On each side of a drone's lift-off dome, a sprung hook on the hull must snap over this part as the dome is pressed straight down, and hold it against 9 N of seal pressure. From the dome's axis and the underside of its rim (z = 0), the 12 mm wide hook reaches in from 152 to 150 mm radius at about z = 8.5 and flexes from a root at 158 mm radius, z = -15.5; the dome's outside is a sphere of 224.7 mm radius centred at z = -165.7, with two M2.5 screws square to it at 135.2 mm radius, z = 13.7, 9 mm apart. A mistaken tug on the dome must not open the hook; 200 are needed a year, for outdoor use.

If the contact face were level, a tug on the dome would push the hook straight up, inboard of its root, and lever it open. The face therefore falls 18 degrees towards the dome's axis, which sends the pull through the root.

The face is 3.3 mm deep, up to the pad, for a hook that reaches in 2 mm, and the nose is 17 mm wide for a 12 mm hook, so the dome may sit a little off. Below the face the nose is bevelled, 2 mm in over 3 mm of height, to push the hook aside on the way down.

A 3.5 mm thick pad follows the sphere and takes the two screws in 2.8 mm holes. The curved pad and sloping nose come in one piece from PA12 printing, which needs no tool for 200 a year.

The model, in CadQuery:

```python
"""Keeper, in its place on the dome: z counts from 32.5 mm below the underside of the dome's rim. The latch is the hull's sprung hook."""

import math
import cadquery as cq

DOME_R = 149
DOME_Z = 32.5
DOME_H = 59
DOME_SKIRT = 2.5
FITTING_T, FITTING_ARC, FITTING_PITCH = 3.5, 7.4, 3.8  # pads of latches and keepers: thickness, degrees wide, degrees between screws
KEEPER_W = 17
DOME_RISE = 53
KEEPER_X = 152
KEEPER_Z = 41
CATCH = 2
UNDERCUT = 18  # at this angle a pull on the dome runs through the latch's root
M25_HOLE = 2.8


def polar(r, angle):
    return r * math.cos(math.radians(angle)), r * math.sin(math.radians(angle))


DOME_SPHERE = (DOME_R ** 2 + (DOME_H - DOME_SKIRT) ** 2) / (2 * (DOME_H - DOME_SKIRT))
DOME_CENTRE = (0, DOME_Z + DOME_H - DOME_SPHERE)
CROWN = (DOME_CENTRE, DOME_SPHERE)


def on_arc(skin, rise, lift=0):
    """Radius and height of the point that lies lift over the dome, where its normal rises by that angle."""
    (r, z), radius = skin
    return r + polar(radius + lift, rise)[0], z + polar(radius + lift, rise)[1]


def on_skin(skin, rise, turn):
    """That point as a place, with z along the normal."""
    r, z = on_arc(skin, rise)
    out, up = polar(1, rise)
    return cq.Plane(
        origin=(*polar(r, turn), z),
        xDir=(*polar(1, turn + 90), 0),
        normal=(*polar(out, turn), up),
    )


def pad(skin, low, high, lifts=(0.02, FITTING_T), arc=FITTING_ARC):
    """A fitting's pad on the dome."""
    inner, outer = lifts
    middle = (low + high) / 2
    return (
        cq.Workplane("XZ")
        .moveTo(*on_arc(skin, low, inner))
        .threePointArc(on_arc(skin, middle, inner), on_arc(skin, high, inner))
        .lineTo(*on_arc(skin, high, outer))
        .threePointArc(on_arc(skin, middle, outer), on_arc(skin, low, outer))
        .close()
        .revolve(arc, (0, 0, 0), (0, 1, 0))
        .rotate((0, 0, 0), (0, 0, 1), -arc / 2)
    )


def catch_face(depth):
    """A point of the undercut face on which latch and keeper meet."""
    return KEEPER_X - depth, KEEPER_Z - depth * math.tan(math.radians(UNDERCUT))


nose = [on_arc(CROWN, 49.3, 0.5), (KEEPER_X - 2, KEEPER_Z - 4), (KEEPER_X, KEEPER_Z - 1), catch_face(0), catch_face(2 * CATCH), on_arc(CROWN, 50.5, 1.5)]
keeper = pad(CROWN, 49.2, DOME_RISE + 1.2).union(
    cq.Workplane("XZ").polyline(nose).close().extrude(KEEPER_W / 2, both=True)
)
for k in (-1, 1):
    screw = on_skin(CROWN, DOME_RISE, k * FITTING_PITCH / 2)
    keeper = keeper.cut(
        cq.Workplane(screw).circle(M25_HOLE / 2).extrude(3 * FITTING_T / 2, both=True)
    )

result = keeper
```
